Each end of a spraying drone's electronics deck needs a lid that sheds spray, rain and rotor wash. One shape serves nose and tail: 600 a year. It sits in full sun and is hosed down daily.

Datum: frame centre, z = 0 on the deck, x toward that end.
- The tank's face stands at x = 121 out to |y| = 136, from z = 77 to 112, then flares away at 17°, its top falling to z = 90 at |y| = 210.
- Two M3 threads wait at (169.4, ±200.2, 16). Their screws point inward along the arms, 66° to x, and must be reached with the tank on.
- Arm tubes pass below, their tops at z = −5.5.
- Leads loop up to z = 55 near the tank. Clamp screws at (232, ±25) stand 4 mm high and should be covered.
- Hooks stand at y = ±94 from x = 205 outward.
- Little load besides the wind; it must come off for service.

For 600 light shells a year I don't want an injection mould of this size. I vacuum-form the cover from ASA, which stands sunlight, over a raised tool, to a wall of 1.4 mm. The form is a set of sloping facets with 3 mm outer edges. Only the two facets that take the screws are upright, and would grip a tool drawn straight up. So the tool stands with its snout end raised 15°, which gives them 6° of draft, and the cover lifts off.

A low snout reaches over the end clamp's screws, and two wider cheeks cover the diagonal arms' roots inside the hooks. Each cheek has a facet square to its arm. The screw goes through a 3.4 mm hole in that facet, so its head sits flat and a key comes in from outside.

The lower edge is trimmed at z = −1.5, just past the deck and 4 mm above the arm tubes. The back edge runs at x = 124, then turns 17° with the tank, which keeps a gap of about 3 mm. The back corners are cut on the router. Left open at the top, the gap would let water that runs off the tank fall onto the deck. So a strip of 4 mm closed-cell EPDM foam is stuck inside the cover's upper back edge, and stands out 10 mm. The cover goes on after the tank, so that the strip bends up against it. Toward the back corners the cover's underside runs up to 2 mm above the tank's sloping top, where a thin strip would hang clear. The strip is cut at the two places where the cheeks' undersides step up 4 mm from the middle's, so that each length lies flat. The middle length runs on 10 mm under the outer two, whose 4 mm fill the step, so that no gap is left at the cuts.

The part in CadQuery (millimetres):

```python
"""Cover. Here z counts from the ground under the drone; the brief's z = 0, on the deck, is DECK_Z = 560.5."""

import math
import cadquery as cq

ARM_Z = 535  # tube axes over the floor
ROOT_X, ROOT_Y, SWEEP = 168, 197, 66  # where a diagonal arm leaves the frame, and its angle to x
CLAMP_H = 46
LONG_CLAMPS = (-17, -100)
DECK_T = 2.5
DECK_Z = ARM_Z + CLAMP_H / 2 + DECK_T
COVER_T, COVER_R, COVER_BACK, COVER_Z, COVER_SIDE = 1.4, 3, 124, 559, (148, 208)
COVER_TRIM_Y, COVER_TRIM = 136, 17  # from here its back edge follows the tank's shoulder, at this angle
CHEEK_SECTION = [(110, 676), (148, 652), (209, 530), (110, 530)]
CHEEK = [(x, COVER_SIDE[1] - (x - COVER_SIDE[0]) / math.tan(math.radians(SWEEP)), z) for x, z in CHEEK_SECTION]  # the outer facet is square to the arm under it
CHEEK += [(x, y, z) for (x, z), y in zip(CHEEK_SECTION, (64, 84, 40, 30))] + [(166, 40, 616)]
PANEL = [(100, 80, 525), (165, 52, 525), (165, 52, 615), (100, 80, 672), (120, 80, 667)]
SNOUT = [(120, 56, 535), (262, 40, 535), (262, 32, 535), (120, 54, 605), (178, 47, 600), (245, 40, 563), (120, 41, 618), (178, 37, 612), (248, 32, 571)]
CLIP_SCREW_Z = 16

# the two cover clips at the nose lie under the outer clamps of the front arms; their y points out along the arm
CLIPS = [
    cq.Location((ROOT_X, side * ROOT_Y, DECK_Z), (0, 0, 1), side * SWEEP)
    * cq.Location((LONG_CLAMPS[0], 0, 0), (0, 0, 1), -90)
    for side in (1, -1)
]
CLIP_REACH = (CLIPS[0].inverse * cq.Location((*COVER_SIDE, 0))).toTuple()[0][1] + COVER_R - COVER_T


def convex_hull(points):
    """The faceted solid that spans the points."""
    corners = [cq.Vector(*p) for p in points]
    facets = {}
    for a in corners:
        for b in corners:
            for c in corners:
                normal = (b - a).cross(c - a)
                if normal.Length < 1e-6:
                    continue
                normal = normal.normalized()
                heights = [(p - a).dot(normal) for p in corners]
                if max(heights) < 1e-6:  # nothing lies outside this plane
                    facets[frozenset(i for i, h in enumerate(heights) if h > -1e-6)] = normal

    faces = []
    for members, normal in facets.items():
        ring = [corners[i] for i in sorted(members)]
        centre = sum(ring, cq.Vector(0, 0, 0)) * (1 / len(ring))
        u = ring[0] - centre
        v = normal.cross(u)
        ring.sort(key=lambda p: math.atan2((p - centre).dot(v), (p - centre).dot(u)))
        # points in the middle of a straight edge are no corners
        ring = [
            p
            for before, p, after in zip(ring[-1:] + ring[:-1], ring, ring[1:] + ring[:1])
            if (p - before).cross(after - p).Length > 1e-6
        ]
        faces.append(cq.Face.makeFromWires(cq.Wire.makePolygon(ring, close=True)))
    return cq.Solid.makeSolid(cq.Shell.makeShell(faces))


def swell(points, radius):
    """A faceted body with rounded edges."""
    skins = convex_hull(points).shell([], radius).Shells()
    outer = max(skins, key=lambda skin: skin.Area())
    return cq.Workplane(obj=cq.Solid.makeSolid(outer))


def other_y(points):
    return [(x, -y, z) for x, y, z in points]


def cover_body(wall=0):
    radius = COVER_R - wall
    return (
        swell(CHEEK, radius)
        .union(swell(PANEL + other_y(PANEL), radius))
        .union(swell(other_y(CHEEK), radius))
        .union(swell(SNOUT + other_y(SNOUT), radius))
    )


cover = cover_body().cut(cover_body(COVER_T))

# A foam strip, not drawn here, is stuck inside the upper back edge and closes the gap that this trim leaves to the tank
kept = [(COVER_BACK, COVER_TRIM_Y), (COVER_BACK + 100 * math.tan(math.radians(COVER_TRIM)), COVER_TRIM_Y + 100), (300, COVER_TRIM_Y + 100)]
cover = cover.intersect(
    cq.Workplane("XY", origin=(0, 0, COVER_Z))
    .polyline(kept + [(x, -y) for x, y in kept[::-1]])
    .close()
    .extrude(200)
)

# the two screw holes
screw_hole = (
    cq.Workplane("XZ", origin=(0, CLIP_REACH + COVER_T + 1, CLIP_SCREW_Z))
    .circle(3.4 / 2)
    .extrude(4)
)
for clip in CLIPS:
    cover = cover.cut(cq.Workplane(obj=screw_hole.val().moved(clip)))

result = cover
```
